- Links a trumpet's valve piston to its finger stem and houses the return spring.
- Heights count from the piston's top face, which has a stub 11.4 mm across and 2.5 mm high.
- The stem's collar seats at 40 mm; below it the stem has an M12 x 0.5 thread, 4.5 mm long, with a 1 mm pilot under that.
- A fixed guide crosses the barrel. It is 5.5 mm wide on one side and 3.5 mm on the other, and 2 mm thick. With the valve up it lies at 5 to 7 mm, and a nub on top of it, 2 mm high, centres the spring.
- The valve travels 16 mm down past the guide.
- The spring, 10 mm across, stands on the guide and pushes the stem up with 2 to 4 N.
- The barrel moves inside a 17 mm bore.
- Low mass matters. Oil and moisture are present.
- 60 a year.

The spring needs 10 mm inside and the load is only a few newtons, so the barrel is a thin tube: 12.5 mm outside, 11.5 mm inside, 0.5 mm of wall. It is turned from free-cutting C360 brass because it also carries a fine thread.

The 11.5 mm bore slips over the piston's stub and is soldered there; a small chamfer leads it on. At the top the wall grows to 13.6 mm outside, which leaves 0.8 mm round the M12 thread. The thread runs 5.5 mm deep, enough for the stem's 4.5 mm and its pilot.

Two slots, 5.6 and 3.6 mm wide, are milled from opposite sides and clear the guide by 0.1 mm in width. They run from 3 to 27 mm. The guide lies at 5 to 7 mm when the valve is up and at 21 to 23 mm when it is down, so it never touches the 1.6 mm corner radii.

The part in OpenSCAD (millimetres):

```openscad
// Spring barrel.

$fn = 96;

EDGE = 0.2;  // broken edge
STROKE = 16;
CASING_TOP = 87;
PISTON_TOP = 79;
BARREL_D = 12.5;
BARREL_HEAD = 13.6;
BARREL_BORE = 11.5;
BARREL_H = 40;
STEM_THREAD = 12;
STEM_GRIP = 4.5;
LUGS = [[1, 5.5], [-1, 3.5]];  // the guide's wide lug (+x) and narrow one (-x): a piston seats one way round only
LUG_PLAY = 0.1;
GUIDE_H = 2;
NUB_H = 2;
NOTCH_H = 3;
GUIDE_Z = CASING_TOP - NOTCH_H;
SLOT_R = 1.6;
SLOT_FROM = GUIDE_Z - PISTON_TOP - SLOT_R - 0.4;
SLOT_TO = GUIDE_Z - PISTON_TOP + GUIDE_H + NUB_H + STROKE + SLOT_R + 0.4;

thread = BARREL_H - STEM_GRIP - 1;

module barrel() {
    rotate_extrude()
        polygon([
            [BARREL_BORE / 2 + EDGE, 0],
            [BARREL_D / 2, 0],
            [BARREL_D / 2, thread - 2],
            [BARREL_HEAD / 2, thread - 0.5],
            [BARREL_HEAD / 2, BARREL_H],
            [STEM_THREAD / 2, BARREL_H],
            [STEM_THREAD / 2, thread],
            [BARREL_BORE / 2, thread],
            [BARREL_BORE / 2, EDGE],
        ]);
}

module slot(side, lug) {
    translate([0, 0, (SLOT_FROM + SLOT_TO) / 2])
        rotate([90, 0, side * 90])
            linear_extrude(height = BARREL_D)
                offset(r = SLOT_R)
                    square([lug + LUG_PLAY - 2 * SLOT_R, SLOT_TO - SLOT_FROM - 2 * SLOT_R], center = true);
}

difference() {
    barrel();
    for (l = LUGS)
        slot(l[0], l[1]);
}
```
